Scope and sleeve each tilt in a ring on two opposed pivots. The pivots must go in from outside the ring once the collar is in place.

- Ring wall: 5.2 mm, tapped M4 right through, with a flat outer face as datum.
- A gap of 1 mm separates the ring from the collar.
- The collar has a 3 mm hole, at least 2.5 mm deep. It must turn freely, with 0.1 mm of end play at each pivot.
- Load: 59 N on a pair. Assume that one pivot may take it all.
- Thread locker holds the screw. A screwdriver fits it.
- Steam or gas sterilised. Twenty a year.

Screw and pivot can be one turned piece. The collar's face lies 6.2 mm in from the ring's outer face, so the M4 part ends in a shoulder at 6.1 mm, which leaves the 0.1 mm of end play. The head seats on the ring and sets that play without any adjusting.

Beyond the shoulder stands a plain pin, 2.92 mm across and 2 mm long, with 1.9 mm of it in the collar. All 59 N on one pin, about 1 mm from its root, bends it with roughly 25 MPa, so 303 stainless is strong enough and cuts cleanly.

Under the head the thread gives way to a 3 mm relief, 1.1 mm long, so that the head can pull up flat. The head is 7 mm across and 2.5 mm high, with a screwdriver slot 1 mm wide and 1 mm deep.

The part in build123d (millimetres):

```python
"""Trunnion screw."""

from math import dist
from build123d import *

EDGE = 0.3  # usual break of a turned corner; this screw takes 0.2
RUN = 0.04  # play of the pin in its hole, on each side
END_PLAY = 0.1
YOKE_WALL = 5.2
YOKE_GAP = 1
TRUNNION_D, TRUNNION_L, TRUNNION_HEAD_D, TRUNNION_HEAD_H = 3, 2, 7, 2.5
CUT = Mode.SUBTRACT


def section(outside, inside=(), edge=EDGE):
    """Half section of a round piece. Each row is (diameter, from z, to z), with a second diameter if it is a cone. Square outer corners are broken by edge."""
    corners = lambda rows: [p for d, a, b, *far in rows for p in ((d / 2, a), ((far or [d])[0] / 2, b))]
    points = corners(outside) + corners(inside or [(0, outside[0][1], outside[-1][2])])[::-1]
    points = [Vector(p) for k, p in enumerate(points) if dist(p, points[k - 1]) > 1e-6]
    broken = []
    for before, p, after in zip(points[-1:] + points, points, points[1:] + points[:1]):
        u, v = p - before, after - p
        if edge and p.X > 0 and min(u.length, v.length) > 2.2 * edge and u.normalized().cross(v.normalized()).Z > 0.99:
            broken += [p - u.normalized() * edge, p + v.normalized() * edge]
        else:
            broken.append(p)
    with BuildSketch(Plane.XZ) as half:
        Polygon(*broken, align=None)
    return half.sketch


step = END_PLAY - YOKE_WALL - YOKE_GAP
with BuildPart() as screw:
    revolve(section([(TRUNNION_D - 2 * RUN, step - TRUNNION_L, step), (4, step, -1.1), (3, -1.1, 0), (TRUNNION_HEAD_D, 0, TRUNNION_HEAD_H)], edge=0.2), Axis.Z)
    with Locations((0, 0, TRUNNION_HEAD_H)):
        Box(1, TRUNNION_HEAD_D, 2, mode=CUT)

result = screw.part
```
